- Task: insulate the wire from the steel in one slot of a small tachogenerator's armature.
- Core: 10 mm long, 13 slots; datum is the shaft's line.
- Slot: a round root of 1.2 mm radius, centred 9.2 mm out. From there the flanks open by 13.8 degrees each side, up to 13.9 mm, where the slot is 4.8 mm wide.
- A wedge 0.35 mm thick closes the slot just under that top.
- An end insulator 0.8 mm thick lies on each face of the core. The end turns start 1.3 mm from the core.
- Wire: 230 strands of 0.125 mm in each slot, at about 18 V.
- 3,000 rpm, beside a warm motor; varnished after winding.
- 15,600 a year.

At 18 V the danger is not breakdown but thin enamel scraped on a steel edge. PET film 0.2 mm thick is tough enough for that and takes little room from the wire.

Each liner is cut flat on a steel-rule die and formed hot round the slot's root. It keeps its U shape and stays in place while the coils go in.

It is 12.4 mm long, 1.2 mm past the core at each end. That covers the end insulator's edge by 0.4 mm and stops just before the end turns. The legs end 13.45 mm from the shaft's line. This leaves 0.45 mm under the slot's top, enough for the wedge and 0.1 mm of play.

CAD program (OpenSCAD, mm):

```openscad
// Tacho liner.

$fn = 96;

SHEET_T = 0.5;
WEDGE_PLAY = 0.1;
TACHO_SHEETS = 20;
TACHO_SLOT = [13, 2, 9.2, 13.9];  // count, tooth, root, top
TACHO_STACK_L = TACHO_SHEETS * SHEET_T;
TACHO_LINER_T = 0.2;
TACHO_LINER_OUT = 1.2;
TACHO_WEDGE_T = 0.35;
TACHO_LINER_L = TACHO_STACK_L + 2 * TACHO_LINER_OUT;
eps = 0.01;

function polar(r, angle) = [r * cos(angle), r * sin(angle)];

// A slot between parallel teeth, along x, with a round root.
module slot_shape(slot, inset = 0) {
    half = 180 / slot[0];
    root = slot[2];
    top = slot[3];
    radius = polar(root, half).y - slot[1] / 2 - inset;
    d = polar(radius, 90 + half);
    y1 = d.y + (top - root - d.x) * tan(half);
    steps = $fn / 2;
    polygon([
        for (i = [0:steps])
            [root, 0] + polar(radius, 90 + half + i * (180 - 2 * half) / steps),
        [top, -y1],
        [top, y1]
    ]);
}

// The part of a slot that lies so far under its top.
function lower(slot, by) = [slot[0], slot[1], slot[2], slot[3] - by];

TACHO_LINED_SLOT = lower(TACHO_SLOT, TACHO_WEDGE_T + WEDGE_PLAY);

module liner(slot, thickness, length) {
    difference() {
        linear_extrude(length)
            slot_shape(slot);
        translate([0, 0, -eps])
            linear_extrude(length + 2 * eps)
                slot_shape(lower(slot, -thickness), thickness);
    }
}

liner(TACHO_LINED_SLOT, TACHO_LINER_T, TACHO_LINER_L);
```
